A car door lock needs the metal part of its key, two for each lock and so 200,000 a year, usable either way up and turned by hand at up to 1 N m. Measured from the lock's face, the key passes a 9.1 by 2.9 mm slot, stops at 7 mm on a keyway 6.72 by 2.68 mm, flared 0.4 mm a side at its mouth, with room to 25.85 mm, where it closes at 35 degrees a side. On each broad face the keyway has a ward that starts 1.96 mm off centre and stands 0.66 mm into a 2.5 mm key, and a rib of 0.61 mm radius, 0.6 mm off centre on the other side, which stands 0.16 mm into it. Seven wafers, 0.8 mm thick, from 9.2 mm at 1.8 mm pitch, need edges 2.8, 2.3, 2.8, 2.3, 1.8, 2.3 and 3.3 mm from the centre; a plastic grip is moulded over the outer end.

The blade is leaded key brass C353, rolled extra hard and plated with nickel against wear in the pocket. It is blanked from 2.5 mm strip, 8.5 mm wide, with its grooves milled. All locks share this blank, and the code is cut after plating.

Both edges carry the same cuts, and the grooves repeat when the blade is turned over, so it works either way up. Behind the shoulder it is 6.6 mm wide at most, and the wider part stops on the keyway's edge. A 0.8 mm deep rebate and a 0.3 mm flute on each face clear wards and ribs by 0.14 mm in depth.

Each cut has a 1.1 mm land where both neighbours are higher, for the 0.8 mm wafer. Toward a lower neighbour the land is shorter, which keeps the ramps between cuts at 44 degrees or less. The 35 degree point lifts the wafers.

The outer end widens to a 16 mm heel with two 3 mm holes, through which the plastic anchors.

The part in FreeCAD (millimetres):

```python
"""Key blade.
It leaves the grip at y = 0 and points to -y; with the key home, the lock's face is at y = -11.9.
The lock's seven wafers read the second to the eighth of the nine cuts."""

import math
import FreeCAD as App
import Part
from FreeCAD import Vector

BLADE_W, BLADE_T, BLADE_L, SHOULDER, SHOULDER_R, SHOULDER_BREAK = 8.5, 2.5, 37.5, 18.9, 0.5, 0.2
TIP_R, TIP_ANGLE, TIP_BEVEL = 1, 35, 0.4
CUT_FIRST, CUT_PITCH, CUT_LAND, CUT_CREST, CUT_TOP, CUT_STEP = 19.3, 1.8, 1.1, 0.4, 3.3, 0.5
CODE = (1, 2, 3, 2, 3, 4, 3, 1, 3)  # each lock has its own: depths 1 to 4, neighbours at most two apart
REBATE_X, FLUTE_X, FLUTE_R, RUN_OUT, RUN_OUT_R = -1.9, 0.6, 0.75, 10.5, 22
REBATE_DEPTH, FLUTE_DEPTH = 0.8, 0.3
HEEL_W, HEEL_L, HEEL_NECK, HEEL_R, HEEL_HOLE, HEEL_HOLES = 16, 11.5, 2.5, 1.5, 3, [(-3.5, 7), (3.5, 7)]


def tan(degrees):
    return math.tan(math.radians(degrees))


def both_sides(corners):
    return corners + [(-x, y) for x, y in reversed(corners)]


def cut_height(cut):
    return CUT_TOP - (cut - 1) * CUT_STEP


def blade_corners():
    """The blank, before it is cut to the code."""
    apex = BLADE_L - TIP_R + TIP_R / math.sin(math.radians(TIP_ANGLE))
    point = apex - BLADE_W / 2 / tan(TIP_ANGLE)
    flare = HEEL_NECK + (HEEL_W - BLADE_W) / 2
    return [(0, -apex), *both_sides([(BLADE_W / 2, -point), (BLADE_W / 2, HEEL_NECK), (HEEL_W / 2, flare), (HEEL_W / 2, HEEL_L)])]


def bitting(code=CODE):
    """The cut edge on the +x side, from the shoulder to where it leaves the point.
    A land is long toward a higher neighbour, to clear the wafer, and short toward a lower one, to ease the ramp."""
    row = (code[0], *code, 0)
    lands = [(cut_height(cut), -(CUT_FIRST + k * CUT_PITCH + way * (CUT_LAND if row[k + 1 + way] < cut else CUT_CREST) / 2))
             for k, cut in enumerate(code) for way in (-1, 1)]
    x, y = lands[-1]
    return [(BLADE_W / 2 + SHOULDER_BREAK, 2 * SHOULDER_BREAK - SHOULDER), (BLADE_W / 2 - SHOULDER_BREAK, -SHOULDER), (lands[0][0], -SHOULDER),
            *lands[1:], (x + CUT_PITCH, y - CUT_PITCH)]


def prism(corners, height):
    """Stands on the corners, half above z = 0 and half below."""
    points = [Vector(x, y, -height / 2) for x, y in corners]
    return Part.Face(Part.makePolygon(points + points[:1])).extrude(Vector(0, 0, height))


def is_upright(edge):
    """For the edges of a prism: those along z have their middle at z = 0."""
    return abs(edge.CenterOfMass.z) < 0.01


def make_key_blade(code=CODE):
    """With no code it is the blank, which all locks share."""
    rise = 20
    start = Vector(REBATE_X, -BLADE_L - 1, BLADE_T / 2 - REBATE_DEPTH)
    foot = Vector(REBATE_X, -RUN_OUT, start.z)
    middle, end = [foot + Vector(0, RUN_OUT_R * math.sin(a), RUN_OUT_R * (1 - math.cos(a)))
                   for a in (math.radians(rise / 2), math.radians(rise))]
    corner = Vector(REBATE_X, start.y, end.z)
    outline = Part.Wire([
        Part.LineSegment(start, foot).toShape(),
        Part.Arc(foot, middle, end).toShape(),
        Part.LineSegment(end, corner).toShape(),
        Part.LineSegment(corner, start).toShape(),
    ])
    rebate = Part.Face(outline).extrude(Vector(-BLADE_W / 2, 0, 0))

    z = BLADE_T / 2 - FLUTE_DEPTH + FLUTE_R
    flute = Part.makeCylinder(FLUTE_R, BLADE_L + 1 - RUN_OUT, Vector(FLUTE_X, -BLADE_L - 1, z), Vector(0, 1, 0))
    circle = Part.Circle(Vector(FLUTE_X, -RUN_OUT, z), Vector(0, 1, 0), FLUTE_R)
    flute_end = Part.Face(Part.Wire(circle.toShape())).revolve(Vector(FLUTE_X, -RUN_OUT, z + RUN_OUT_R), Vector(1, 0, 0), rise)
    grooves = rebate.multiFuse([flute, flute_end])

    blade = prism(blade_corners(), BLADE_T)
    blade = blade.makeFillet(HEEL_R, [e for e in blade.Edges if is_upright(e) and e.CenterOfMass.y > 0])
    blade = blade.makeFillet(TIP_R, [min(blade.Edges, key=lambda e: e.CenterOfMass.y)])
    blade = blade.makeChamfer(TIP_BEVEL, [e for e in blade.Edges if not is_upright(e) and e.CenterOfMass.y < -SHOULDER])
    for x, y in HEEL_HOLES:
        blade = blade.cut(Part.makeCylinder(HEEL_HOLE / 2, 2 * BLADE_T, Vector(x, y, -BLADE_T)))
    blade = blade.cut(grooves).cut(grooves.rotated(Vector(0, 0, 0), Vector(0, 1, 0), 180))

    if code:
        corners = bitting(code)
        cuts = prism([(BLADE_W, -BLADE_L), *corners], 2 * BLADE_T)
        root = Vector(*corners[2], 0)
        cuts = cuts.makeFillet(SHOULDER_R, [min(cuts.Edges, key=lambda e: e.CenterOfMass.distanceToPoint(root))])
        blade = blade.cut(cuts).cut(cuts.mirror(Vector(0, 0, 0), Vector(1, 0, 0)))
    return blade.removeSplitter()


result = make_key_blade()
Part.show(result)
```
